- The lifting part of a toaster: it carries two bread shelves 69 mm up and down a 5 mm upright rod.
- Datum: rod axis; x towards the chamber, z = 0 at the shelves' lower edge.
- Shelf flanges to join, 11 x 27 mm, on plane x 8: y -3 to 8 and y 47 to 58. The chamber wall is at x 12.2. The bread guards' tenons stick out through it, as far as x 8.5, at y 14 to 30, and the carriage travels past them.
- A slider on the same rod fills z -3.8 to 61.8, is stopped there from above, and can sink 10 mm. A coil spring 12.5 mm across stands round it down to z -15.8, pressing with up to 12.9 N.
- The slider's fork runs on an upright edge, 1.7 mm slot, at y -20, z 30 to 42.5.
- Return spring: 0.8 mm wire hook at (0, 14), z -16, pulling up 12.5 N.
- Damper rod, 3 mm, clips on at (0, 29), z 63.
- Warm, crumbs. 120,000 a year.

All the interfaces lie on one upright plane or stick out from it towards the rod. That suits a single stamping: galvanised steel, 1.2 mm, with three lugs bent out.

The lower lug carries the coil spring and, between two 3.5 mm holes, a bridge for the return spring's hook. Of the two upper lugs, one stops the slider and the other takes the damper rod. Rod holes of 5.3 mm in the lower lug and the slider's stop are 80 mm apart over their outer faces, so 0.3 mm of play lets the carriage tilt by only about 0.2°.

The plate spreads to one side to reach the far shelf's flange, and to the other to give the fork its straight edge. It stands 4.2 mm clear of the chamber wall, but only 0.5 mm clear of the guards' tenons, so its face must stay flat between the two shelf flanges. A window 14 x 36 mm is cut in its middle. At 12.9 N on a 6.8 mm arm, the 28 mm wide lower lug sees only about 13 MPa.

The model, in FreeCAD:

```python
"""Carriage, in the toaster's coordinates: the brief's datum lies at (-89, -22, 65), with the axes the same way."""

import math

import FreeCAD as App
import Part
from FreeCAD import Vector

PLAY = 0.3
LATCH = 10
ROD_AT = (-89, -22)
ROD_BORE = 5.3
RETURN_AT, HOOK_PITCH, HOOK_HOLE = (ROD_AT[0], -8), 6.6, 3.5  # each hook of the return spring goes round the bridge between two holes
DAMPER_AT = (ROD_AT[0], 7)
DAMPER_ROD_D = 3
CARRIAGE_X, CARRIAGE_Y, CARRIAGE_Z, CARRIAGE_T, LUG_TIP = -81, (-42, 37), (48, 128), 1.2, -96
LOWER_LUG = (-29, -1)
GUIDE_LUG = (-29, -15)
DAMPER_LUG = (1, 13)
SHELF_Z = 77
SHELF_H = 12
HEEL_H = 27
DECK_Z = 105

t = CARRIAGE_T
x, low, high = CARRIAGE_X - t / 2, CARRIAGE_Z[0] + t / 2, CARRIAGE_Z[1] - t / 2
(left, right), foot, head, seat = CARRIAGE_Y, low + 1.5 * t, high - 1.5 * t, SHELF_Z - SHELF_H - 2


def lug(z, edge, start, end):
    """Bent lug with its middle at height z, joining the plate at height edge; the inside radius is one thickness."""
    side = math.copysign(1, edge - z)
    bend = x - 1.5 * t
    diagonal = math.sqrt(0.5)
    outer_tip = Vector(LUG_TIP, start, z - side * t / 2)
    outer_bend = Vector(bend, start, z - side * t / 2)
    outer_mid = Vector(bend + 2 * t * diagonal, start, edge - side * 2 * t * diagonal)
    outer_edge = Vector(x + t / 2, start, edge)
    inner_edge = Vector(x - t / 2, start, edge)
    inner_mid = Vector(bend + t * diagonal, start, edge - side * t * diagonal)
    inner_bend = Vector(bend, start, z + side * t / 2)
    inner_tip = Vector(LUG_TIP, start, z + side * t / 2)
    outline = [
        Part.LineSegment(outer_tip, outer_bend),
        Part.Arc(outer_bend, outer_mid, outer_edge),
        Part.LineSegment(outer_edge, inner_edge),
        Part.Arc(inner_edge, inner_mid, inner_bend),
        Part.LineSegment(inner_bend, inner_tip),
        Part.LineSegment(inner_tip, outer_tip),
    ]
    wire = Part.Wire([curve.toShape() for curve in outline])
    return Part.Face(wire).extrude(Vector(0, end - start, 0))


def fillet_along_x(solid, radius):
    """Round the edges that run through the thickness of the sheet."""
    edges = [e for e in solid.Edges if abs(e.tangentAt(e.FirstParameter).x) > 0.99]
    return solid.makeFillet(radius, edges)


# the slider's fork runs on the left edge
profile = [(-33, foot), (3, foot), (12, seat), (right, seat), (right, seat + HEEL_H + 4), (17, DECK_Z + 6), (17, head), (-33, head),
           (left, DECK_Z + 6), (left, DECK_Z - LATCH - 5), (-33, SHELF_Z)]
outline = Part.makePolygon([Vector(CARRIAGE_X, y, z) for y, z in profile + profile[:1]])
plate = fillet_along_x(Part.Face(outline).extrude(Vector(-t, 0, 0)), 2)
window = fillet_along_x(Part.makeBox(t, 14, 36, Vector(CARRIAGE_X - t, -3 - 14 / 2, DECK_Z - 10 - 36 / 2)), 4)
carriage = plate.cut(window)

lugs = [
    lug(z, edge, start, end)
    for z, edge, (start, end) in ((low, foot, LOWER_LUG), (high, head, GUIDE_LUG), (high, head, DAMPER_LUG))
]
carriage = carriage.multiFuse(lugs).removeSplitter()

height = CARRIAGE_Z[1] - CARRIAGE_Z[0]
hook_holes = [
    Part.makeCylinder(HOOK_HOLE / 2, t, Vector(RETURN_AT[0], RETURN_AT[1] + dy, CARRIAGE_Z[0]))
    for dy in (-HOOK_PITCH / 2, HOOK_PITCH / 2)
]
rod_bore = Part.makeCylinder(ROD_BORE / 2, height, Vector(*ROD_AT, CARRIAGE_Z[0]))
damper_hole = Part.makeCylinder(DAMPER_ROD_D / 2 + PLAY, height, Vector(*DAMPER_AT, CARRIAGE_Z[0]))

result = carriage.cut(hook_holes + [rod_bore, damper_hole])
Part.show(result)
```
